- Hollow link between a robot's elbow and its wrist; the whole link turns about its own length.
- Datum: the wrist's joint face at 0, the elbow hub's face at 633 mm.
- Elbow hub: 156 mm recess, 3.5 deep; sixteen M6 threads on a 176 circle. The hub's own screw heads, 103 across in all, stand 4.5 out of the recess. A slip ring comes over the link from the wrist's end: its 192 bore goes round the flange at the hub, and its lip, 1.5 thick with a 165 bore, lies behind that flange, under the heads of the M6 screws. A 6 mm gauge pin enters the flange at 88 mm radius, midway between two screws, to set the zero of the link's turn.
- Wrist: 62 mm bore, in which a bearing sleeve and its shim end 6 mm from the face, and the link's spigot holds them in; ten M6 threads on a 102 circle, and one 6 mm dowel at 52 mm radius. Its screws go in from the forearm's side. One of them also holds a hose stay, whose flat end, 12 wide and 2.4 thick, lies under the screw's head and runs out past the flange's rim.
- A 32 mm drive tube turns inside, on the axis.
- Worst moment 3,200 Nm at the hub, from a load centred 520 mm beyond the wrist's face.
- Light weight matters, since the shoulder carries it. Spray water.
- 300 a year.

The moment grows from wrist to elbow, so the tube widens too: 84 across near the wrist and almost 150 near the hub, with a 10 wall. A cored sand casting in A356 gives that taper, inside and out, at low weight.

The slimmest plain section lies about 185 from the wrist's face. The moment there is 3,200 × 705 / 1,153 = 1,957 Nm. With a section modulus of 38,600 mm³ that makes 51 MPa.

The wrist flange is 120 across on an 84 tube, so ten ribs support it. They stand between the ten screws, which are laid in from the side and then driven. Eight of the ten ribs would hook in a mould parted along the tube, so a ring core must form them, from a box with loose ribs. On the raw cast back of this flange the screws' heads would bear unevenly and could work loose. So the flange is cast 22.5 thick, milling its joint face leaves 19.5, and each hole gets a flat seat that leaves 18, 13 wide, milled from the side, from the rim in to the tube's fillet, so that the hose stay lies flat in it too. The ribs stand 18.4 apart at the seat's inner end, so it takes a 4 mm end mill, which sweeps 17.

At the hub a 190 flange, 14 thick, goes into the 192 ring, whose lip lies on the flange's milled back. Sand casting can leave a rim 2 mm too wide, which would take all the ring's play, so the flange is cast 198 across and its rim milled to 190 along with the hub's face. A spigot centres each end. The dowel at the wrist fits a radial slot, so it only sets the angle and doesn't fight the spigot. Both ends are milled with the casting standing.

The model, in FreeCAD:

```python
"""Forearm. The origin is the wrist's centre and x runs toward the elbow: the wrist's joint face, the brief's 0, lies at x = 145, and the hub's face at x = 778."""

import FreeCAD as App
import Part
from FreeCAD import Vector
from math import cos, radians, sin, tan

FOREARM_LENGTH = 976
DRAFT = 1.5  # degrees, on cast walls
STOCK = 4  # on cast faces that are machined; the wrist's screws' seats have SEAT_STOCK
PILOT_PLAY = 0.04  # comes off each spigot
CLEAR = {6: 6.6}  # ISO 273
DOWEL_SLOT = (1, 0.02)  # the dowel's play, along its slot and across
CENTRE = (0, 0)
ORIGIN, X_AXIS = Vector(0, 0, 0), Vector(1, 0, 0)


def polar(r, angle):
    return (r * cos(radians(angle)), r * sin(radians(angle)))


def ring(count, circle, first=0.5):
    """A bolt circle; its first hole lies that part of a pitch from the y axis."""
    return [polar(circle / 2, (k + first) * 360 / count) for k in range(count)]


def rounded(*corners):
    """The face of a polygon whose corners are (point, radius)."""
    wraps = []
    for k, (p, r) in enumerate(corners):
        a, b = [(corners[(k + step) % len(corners)][0] - p).normalize() for step in (-1, 1)]
        half = a.getAngle(b) / 2
        middle = (a + b).normalize()
        wraps.append((p + a * (r / tan(half)), p + middle * (r / sin(half) - r), p + b * (r / tan(half))))
    edges = []
    for k, wrap in enumerate(wraps):
        edges.append(Part.LineSegment(wraps[k - 1][2], wrap[0]).toShape())
        if corners[k][1]:
            edges.append(Part.Arc(*wrap).toShape())
    return Part.Face(Part.Wire(edges))


def disc(d, low, high, at=CENTRE):
    """A cylinder along x, from low to high."""
    return Part.makeCylinder(d / 2, high - low, Vector(low, *at), X_AXIS)


def slot(a, b, r, along):
    """A round-ended slot between the centres a and b, extruded along a vector."""
    end = (b - a).normalize() * r
    side = end.cross(along).normalize() * r
    edges = [
        Part.LineSegment(a + side, b + side),
        Part.Arc(b + side, b + end, b - side),
        Part.LineSegment(b - side, a - side),
        Part.Arc(a - side, a - end, a + side),
    ]
    return Part.Face(Part.Wire([e.toShape() for e in edges])).extrude(along)


def spin(*corners):
    """A revolve about x of corners (radius, level) or (radius, level, fillet)."""
    section = rounded(*[(Vector(level, 0, r), sum(fillet)) for r, level, *fillet in corners])
    return section.revolve(ORIGIN, X_AXIS, 360)


def around(shape, count):
    return [shape.rotated(ORIGIN, X_AXIS, 360 * k / count) for k in range(count)]


FOREARM_SCREWS = ring(16, 176)
ROLL_FACE_X = -198
ROOT_D, ROOT_SPIGOT, ROOT_GAUGE = 190, 156, (-88, 0)  # of the forearm
NOSE_X, ROOT_X = 145, FOREARM_LENGTH + ROLL_FACE_X
NOSE_D, NOSE_T, ROOT_T = 120, 18, 14
FOREARM_ROWS = [(42, 310), (46, 410), (59, 586), (73, 745)]  # radius, x
FOREARM_WALL, FOREARM_RIB_END = 10, 330
NOSE_SCREWS = ring(10, 102, first=0)
NOSE_DOWEL = (52, 54)  # radius, angle
NECK_BORE = 62
# Seats of the wrist's screws: the flat's width, its inner end from the axis, its stock, and the end mill, which must pass between the ribs
SEAT_W, SEAT_R, SEAT_STOCK, SEAT_MILL = 13, 44.5, 1.5, 4
NOSE_BACK = NOSE_X + NOSE_T + SEAT_STOCK


def forearm_tube(wall):
    points = [Vector(x, 0, r - wall) for r, x in FOREARM_ROWS]
    line = Part.BSplineCurve()
    line.interpolate(Points=points, InitialTangent=Vector(1, 0, 0), FinalTangent=Vector(1, 0, 0.09))
    ends = Part.makePolygon([
        points[-1],
        Vector(ROOT_X - 10, 0, points[-1].z + 2),
        Vector(ROOT_X - 10, 0, 0),
        Vector(NOSE_X + 8, 0, 0),
        Vector(NOSE_X + 8, 0, points[0].z),
        points[0],
    ])
    section = Part.Face(Part.Wire([line.toShape()] + ends.Edges))
    return section.revolve(ORIGIN, X_AXIS, 360)


def root_flange():
    """The flange, whose cast back is drafted to both sides of the parting at z = 0."""
    back = ROOT_X - ROOT_T - STOCK
    lean = 110 * tan(radians(DRAFT))
    corners = [(back, 0), (back + lean, 110), (ROOT_X + 10, 110), (ROOT_X + 10, -110), (back + lean, -110)]
    slab = rounded(*[(Vector(x, -110, z), 0) for x, z in corners]).extrude(Vector(0, 220, 0))
    return disc(ROOT_D, ROOT_X - 30, ROOT_X).common(slab)


def forearm_rib():
    sections = []
    for x, top in ((NOSE_X + NOSE_T - 2, 54), (FOREARM_RIB_END, 41)):
        corners = [(-5, 32), (5, 32), (5, top), (-5, top)]
        sections.append(rounded(*[(Vector(x, y, z), 3) for y, z in corners]).OuterWire)
    return Part.makeLoft(sections, True)


def forearm_body():
    spigot_r = (NECK_BORE - PILOT_PLAY) / 2
    nose = spin(
        (0, NOSE_X - 6), (spigot_r, NOSE_X - 6), (spigot_r, NOSE_X),
        (NOSE_D / 2, NOSE_X), (NOSE_D / 2, NOSE_BACK, 2), (0, NOSE_BACK),
    )
    body = forearm_tube(0).fuse(nose)
    tube_r = FOREARM_ROWS[0][0]
    corner = [
        e for e in body.Edges
        if isinstance(e.Curve, Part.Circle)
        and abs(e.Curve.Radius - tube_r) < 0.01
        and abs(e.CenterOfMass.x - NOSE_BACK) < 0.01
    ]
    body = body.makeFillet(3, corner)
    root = spin((0, ROOT_X - 40), (71, ROOT_X - 40), (77, ROOT_X - ROOT_T - 8, 6), (82, ROOT_X - ROOT_T - 1), (0, ROOT_X - ROOT_T - 1))
    spigot = disc(ROOT_SPIGOT - PILOT_PLAY, ROOT_X - 5, ROOT_X + 3)
    body = body.fuse(root).fuse(root_flange()).fuse(spigot)
    return body.multiFuse(around(forearm_rib(), len(NOSE_SCREWS))).removeSplitter()


def nose_seats():
    """What the end mill takes off the back of the wrist's flange, from the side, at each screw."""
    x = NOSE_X + NOSE_T + SEAT_MILL / 2
    a, b = [Vector(x, SEAT_R, side * SEAT_W / 2) for side in (-1, 1)]
    seat = slot(a, b, SEAT_MILL / 2, Vector(0, NOSE_D / 2 + 2 - SEAT_R, 0))
    return around(seat, len(NOSE_SCREWS))


def dowel_slot(d, depth):
    """The nose's spigot places the piece; the slot points at it, and only keeps the piece from turning."""
    r, angle = NOSE_DOWEL
    a, b = [Vector(NOSE_X + depth, r + side * DOWEL_SLOT[0] / 2, 0) for side in (-1, 1)]
    return slot(a, b, (d + DOWEL_SLOT[1]) / 2, Vector(-depth - 0.1, 0, 0)).rotated(ORIGIN, X_AXIS, angle)


forearm = forearm_body()

# The room inside
forearm = forearm.cut(forearm_tube(FOREARM_WALL))
forearm = forearm.cut(disc(48, NOSE_X - 10, NOSE_X + 10))
forearm = forearm.cut(disc(126, ROOT_X - 12, ROOT_X + 10))

# Screw seats
forearm = forearm.cut(nose_seats())
seat_x = ROOT_X - ROOT_T
root_back = disc(ROOT_D + 6, seat_x - 6, seat_x).cut(disc(163, seat_x - 6, seat_x))
forearm = forearm.cut(root_back)

# Root screws and gauge hole, nose screws and dowel slot
holes = [disc(CLEAR[6], ROOT_X - ROOT_T - 4, ROOT_X, at) for at in FOREARM_SCREWS]
holes.append(disc(6, ROOT_X - ROOT_T - 4, ROOT_X, ROOT_GAUGE))
holes += [disc(CLEAR[6], NOSE_X, NOSE_BACK, at) for at in NOSE_SCREWS]
holes.append(dowel_slot(6, 10))
forearm = forearm.cut(holes)

result = forearm
Part.show(result)
```
